An aircraft's fin is a foam core with ribs and a rear spar, closed by two bonded covers. Design the right-hand cover.

- Datum: stations run aft, heights from the fin's root.
- Height 331. Leading edge from station 2036 at the root to 2236 at the tip; the rudder's hinge line runs from 2253 to 2361, so it leans back 18 degrees.
- Outer shape: symmetric four-digit aerofoil, 9% thick on a 302 chord at the root, 10% on 210 at the tip.
- The left cover meets it at the leading edge, on the middle plane.
- The rudder's nose has an 8 radius about the hinge line.
- One servo with its mount, 59 × 45, stands out at station 2222, height 175, its long side square to the hinge line.
- Full rudder loads the fin with 150 N.
- It sits 1.2 m behind the aircraft's balance point, so weight counts.
- Outdoors, -10 to 55 °C; 150 a year.

Weight this far aft has to be balanced by weight in the nose, so the sheet is thin: 1.1 mm ABS, about 60 g. The 150 N spread over the fin is under 3 kPa, and the foam behind the sheet keeps it from buckling.

It is thermoformed, trimmed and painted. The aerofoil is symmetric, so the middle plane is the natural edge: each cover is an open half that leaves its mould freely, and the two meet at the leading edge with a 0.15 mm glue line.

The rear edge runs parallel to the leaning hinge line, 5.6 mm ahead of it. It reaches over the rudder's 8 mm nose and hides the gap.

The servo's window is 66 × 62 mm with 4 mm corners, turned by the same 18 degrees as the hinge. Set square to the fin's root instead, it would have to be larger to clear the mount's corners. The room round the mount lets it go in with its lead; the linkage runs more than 15 mm outside the sheet and needs none.

CAD program (CadQuery, mm):

```python
"""Right fin skin."""

import math
import cadquery as cq

GLUE = 0.1
SEAM = 0.15
PLATE = 6


class Panel:
    """The fixed part of a flying surface. Its own axes: x the station, y out from the root, z from the chord plane."""

    def __init__(self, span, nose, hinge, flap, radius, camber, skin, side, servo):
        self.span = span
        self.nose = nose  # leading edge at root and tip
        self.hinge = hinge  # hinge line at root and tip
        self.flap = flap  # chord behind the hinge
        self.radius = radius  # half the thickness at the hinge
        self.camber = camber  # height of the hinge over the chord plane
        self.skin = skin
        self.side = side  # the face that carries the servos
        self.servo = servo  # servo output: behind the hinge, and out toward that face

    @property
    def sweep(self):
        return math.atan2(self.hinge[1] - self.hinge[0], self.span)

    def plan(self, along, behind):
        """x and y of a place measured along the hinge line and square behind it."""
        s, c = math.sin(self.sweep), math.cos(self.sweep)
        return self.hinge[0] + along * s + behind * c, along * c - behind * s

    def station(self, y, share):
        """x at a share of the way from leading edge to hinge."""
        root, tip = (n + (h - n) * share for n, h in zip(self.nose, self.hinge))
        return root + (tip - root) * y / self.span


class Surface:
    """A control surface; all sizes run along its panel's hinge line."""

    def __init__(self, panel, horn):
        self.panel = panel
        self.horn = horn


FIN = Panel(331, (2036, 2236), (2253, 2361), 85, 8, 0, 1.1, -1, (-94, 15))  # servo on the right
RUDDER = Surface(FIN, 175)
SHROUD = 0.7
SERVO_CASE = (40.4, 20)
SERVO_AXIS = 10.1
SERVO_MIDDLE = SERVO_AXIS - SERVO_CASE[0] / 2
SERVO_BAY = (66, 62)
ARM_FACE = 17.5


def naca(u):
    return 0.2969 * math.sqrt(u) - 0.126 * u - 0.3516 * u ** 2 + 0.2843 * u ** 3 - 0.1015 * u ** 4


def foil_point(panel, y, run, inset=0):
    """A point of a panel's surface. run goes from -1 under the hinge through 0 at the leading edge to 1 over the hinge."""
    ends = []
    for nose, hinge in zip(panel.nose, panel.hinge):
        chord = hinge + panel.flap - nose
        at_hinge = (hinge - nose) / chord

        def spot(r):
            u = r * r * at_hinge
            mean = panel.camber * u * (1 - u) / (at_hinge * (1 - at_hinge))
            return cq.Vector(nose + u * chord, 0, mean + math.copysign(panel.radius * naca(u) / naca(at_hinge), r))

        tangent = (spot(run + 1e-4) - spot(run - 1e-4)).normalized()
        ends.append(spot(run) + cq.Vector(tangent.z, 0, -tangent.x) * inset)
    return ends[0] + (ends[1] - ends[0]) * (y / panel.span) + cq.Vector(0, y, 0)


FOIL_RUNS = [1.02 * k / 16 for k in range(17)]


def foil_wire(panel, y, inset):
    points = [foil_point(panel, y, run, inset) for run in (*(-r for r in FOIL_RUNS[:0:-1]), *FOIL_RUNS)]
    skin = cq.Edge.makeSpline(points, parameters=list(range(len(points))))
    return cq.Wire.assembleEdges([skin, cq.Edge.makeLine(points[-1], points[0])])


def panel_body(panel, inset):
    wires = [foil_wire(panel, y, inset) for y in (-40, panel.span + 40)]
    return cq.Workplane(obj=cq.Solid.makeLoft(wires, True))


def panel_plan(panel, y, share, behind):
    """The plan between two places on the span, from a share of the chord to a line behind (or ahead of) the hinge."""
    rear = [(panel.station(k, 1) + behind / math.cos(panel.sweep), k) for k in y]
    return [(panel.station(y[0], share), y[0]), *rear, (panel.station(y[1], share), y[1])]


def ears_at(surface):
    """Where a surface's servo sits along the hinge: the horn's outer face lies in line with the arm's."""
    return surface.horn + PLATE / 2 - ARM_FACE


def servo_bay(surface):
    """Each servo lies half sunk in its panel."""
    panel = surface.panel
    x, y = panel.plan(ears_at(surface) - 4, panel.servo[0] - SERVO_MIDDLE)
    return (
        cq.Workplane("XY")
        .box(*SERVO_BAY, 60)
        .edges("|Z")
        .fillet(4)
        .rotate((0, 0, 0), (0, 0, 1), -math.degrees(panel.sweep))
        .translate((x, y, panel.side * 30))
    )


def skin_plan(panel):
    return panel_plan(panel, (GLUE, panel.span), -0.05, -SHROUD * panel.radius)


panel = FIN
side = panel.side

half = (
    cq.Workplane("XY", origin=(0, 0, side * SEAM / 2))
    .polyline(skin_plan(panel))
    .close()
    .extrude(side * 60)
)

result = (
    panel_body(panel, 0)
    .intersect(half)
    .cut(panel_body(panel, panel.skin))
    .cut(servo_bay(RUDDER))
)
```
